- Role: turns a gripper piston's stroke through a right angle to move one jaw, at a ratio of 1 to 1.
- Datum: the pivot axis, a fixed hardened 2 mm pin. "Ahead" is toward the jaw.
- Piston: a hardened 2 mm needle lies 7 mm to one side, parallel to the pivot, and moves 2.25 mm ahead and back. It is already captive when the lever goes in.
- A second, identical lever, turned half a turn about the piston's axis, works on the same needle. The rod's slot for both is 2.5 mm wide.
- Jaw: slides square to the needle's travel. Its pocket is open toward the pivot, from 6.15 mm ahead to a floor 8.8 mm ahead. At mid-travel it is centred 0.8 mm toward the needle; it is 3.1 mm along the travel and 2.7 mm across, with 0.55 mm corners.
- The body's slot is 2.5 mm wide.
- Force: up to 34 N at either end, greased, every machine cycle. If the piston's exhaust is left unthrottled, the jaw's blow is up to 60 N.
- 1,600 a year.

Because the needle is captive, the fork is open-ended and hooks on. Two levers share one 2.5 mm slot, so each fork is cut down to 1.15 mm, on one side of the 2.4 mm blade; the pair overlap.

The needle then bears on a narrow line: 34 N over 1.15 mm gives a contact pressure of about 1000 MPa. That calls for a hard surface, so the lever is 16MnCr5 with fork and tip case-hardened. The hub is kept soft and reamed to 2.03 mm for the pivot.

The tip is a 3 mm round, with 0.1 mm of play in the pocket, so it turns freely as the lever swings 18 degrees each way; it also slides on the pocket's wall, which its hard surface and the grease allow for. It is thinned to 1.6 mm, the flat width between the pocket's corners. This arm bends most where the thinning starts, 4 mm from the pivot: 34 × 3 N mm on a section of 1.6 x 2.1 mm, about 84 MPa. An unthrottled blow of 60 N makes that about 148 MPa, and the pressure at the needle just under 1400 MPa; case-hardened steel bears about 1500 MPa for life.

The outline is milled on a carrier and faced off it.

CAD program (FreeCAD, mm):

```python
"""Lever. Bell crank about the origin: the open fork along -x hooks on the rod's pin, the round tip drives a jaw"""

import FreeCAD as App
import Part
from FreeCAD import Vector

RUN = 0.03
PIVOT_X = 7
PIN = 2
LEVER_T, LEVER_LAP, LEVER_HUB, LEVER_TIP, LEVER_ARM, LEVER_LEAN = 2.4, 1.15, 1.8, 3, 7, 0.8
FORK_L, FORK_W, FORK_STEP, TIP_T, TIP_STEP = 8.3, 4.6, 4.4, 1.6, 4
Z = Vector(0, 0, 1)


def plate(points):
    """A closed outline through the lever's full thickness."""
    corners = [Vector(x, y, -LEVER_T / 2) for x, y in points]
    return Part.Face(Part.makePolygon(corners + corners[:1])).extrude(Z * LEVER_T)


def disc(x, y, r, seam=0):
    """A cylinder through the lever's full thickness, with its seam at the given angle."""
    centre = Vector(x, y, -LEVER_T / 2)
    return Part.makeCylinder(r, LEVER_T, centre).rotated(centre, Z, seam)


def block(x, y, z):
    """A box between two values on each axis."""
    return Part.makeBox(x[1] - x[0], y[1] - y[0], z[1] - z[0], Vector(x[0], y[0], z[0]))


def both(size):
    return -size / 2, size / 2


half = [(0, LEVER_HUB), (-FORK_STEP, FORK_W / 2), (0.6 - FORK_L, FORK_W / 2), (-FORK_L, FORK_W / 2 - 0.6)]
fork = plate(half + [(x, -y) for x, y in reversed(half)])
arm = plate([(-1.3, 0), (1.3, 0), (0.9 - LEVER_LEAN, LEVER_ARM), (-0.9 - LEVER_LEAN, LEVER_ARM)])

# the seams lie inside the fork and the arm, so the outer faces stay whole
hub = disc(0, 0, LEVER_HUB, 180)
tip = disc(-LEVER_LEAN, LEVER_ARM, LEVER_TIP / 2, -90)
part = hub.multiFuse([fork, arm, tip]).removeSplitter()

# upright edges where the arm meets the hub, the fork and the tip
corners = []
for e in part.Edges:
    c = e.CenterOfMass
    if abs(c.z) < 0.01 and c.x > -LEVER_TIP and 0.01 < c.y < LEVER_ARM - 0.01:
        corners.append(e)
part = part.makeFillet(0.8, corners)

# slot for the rod's pin, open at the fork's end
slot_r = (PIN + 0.1) / 2
x0, x1 = -PIVOT_X - 1.8, -PIVOT_X + 0.2
z0 = -LEVER_T / 2
a, b = Vector(x0, -slot_r, z0), Vector(x1, -slot_r, z0)
c, d = Vector(x1, slot_r, z0), Vector(x0, slot_r, z0)
slot = Part.Wire([
    Part.LineSegment(a, b).toShape(),
    Part.Arc(b, Vector(x1 + slot_r, 0, z0), c).toShape(),
    Part.LineSegment(c, d).toShape(),
    Part.LineSegment(d, a).toShape(),
])
part = part.cut(Part.Face(slot).extrude(Z * LEVER_T))
part = part.cut(disc(0, 0, (PIN + RUN) / 2))

part = part.cut(block((-FORK_L, -FORK_STEP), both(FORK_W), (LEVER_LAP - LEVER_T / 2, LEVER_T / 2)))
for faces in ((TIP_T / 2, LEVER_T), (-LEVER_T, -TIP_T / 2)):
    part = part.cut(block(both(2 * LEVER_TIP), (TIP_STEP, LEVER_ARM + LEVER_TIP), faces))

result = part.removeSplitter()
Part.show(result)
```
